A column 1,915 mm tall carries a beam whose load hangs to the rear, so it tends to lean that way. Design the rib that stiffens its foot; two stand side by side.
- It stands in the right angle between the column's flat rear face and the top of its base plate, 145 mm to one side of the column's centre.
- The base plate reaches 470 mm behind that face.
- A weld bead already runs along the corner between column and plate.
- The two ribs together see up to 2.5 kN m.
- 160 are needed a year.

Stiffness matters more than strength here. A triangle 300 mm deep and 900 mm high holds nearly half of the column's height and stays well inside the base plate. If the two ribs took the whole moment alone, each would see 1.25 kN m on a foot section of 15 × 288, which is about 6 MPa.

The part is flat, so it is laser-cut from 15 mm S235, with no bending or machining. The inner corner is cut off at 12 mm, so the rib passes over a bead with legs shorter than that and sits tight on both faces. Both tips end in 8 mm lands, because a sharp tip would melt away under the weld. Edges are ground, and the rib is painted with the column.

The model, in build123d:

```python
"""Rear gusset, drawn lying flat: x runs to the rear from the column's face, y up from the base plate, and z = 0 is the middle of its thickness."""

from dataclasses import replace
from build123d import *

RIGHT = (1, 0, 0)
REAR = (0, 1, 0)
ON_BASE = (Align.CENTER, Align.CENTER, Align.MIN)
GUSSET_T = 15
REAR_GUSSET = (300, 900)


def aim(origin, way):
    """A place whose own z points this way."""
    return Plane(origin, REAR if abs(Vector(way).X) > 0.9 else RIGHT, way).location


def drill(holes):
    """Cuts these holes in the part that is being built. A blind hole ends in its drill's point."""
    kinds = {}
    for h in holes:
        kinds.setdefault(replace(h, at=None, along=None), []).append(aim(h.at, h.along))
    for h, places in kinds.items():
        with Locations(*places):
            Cylinder(h.d / 2, h.depth, align=ON_BASE, mode=Mode.SUBTRACT)
            if h.sink:
                Cone(h.sink / 2, h.d / 2, (h.sink - h.d) / 2, align=ON_BASE, mode=Mode.SUBTRACT)
            if h.blind:
                Cylinder(h.drill_d / 2, h.drill_depth, align=ON_BASE, mode=Mode.SUBTRACT)
            if h.blind and h.point:
                with Locations((0, 0, h.drill_depth)):
                    Cone(h.drill_d / 2, 0, h.point, align=ON_BASE, mode=Mode.SUBTRACT)


size = REAR_GUSSET
t = GUSSET_T
land = 8
snipe = 12
holes = ()

reach, height = size
corner = [(0, snipe), (snipe, 0)] if snipe else [(0, 0)]
with BuildPart() as piece:
    with BuildSketch():
        Polygon(*corner, (reach, 0), (reach, land), (land, height), (0, height), align=None)
    extrude(amount=t / 2, both=True)
    drill(holes)

result = piece.part
```
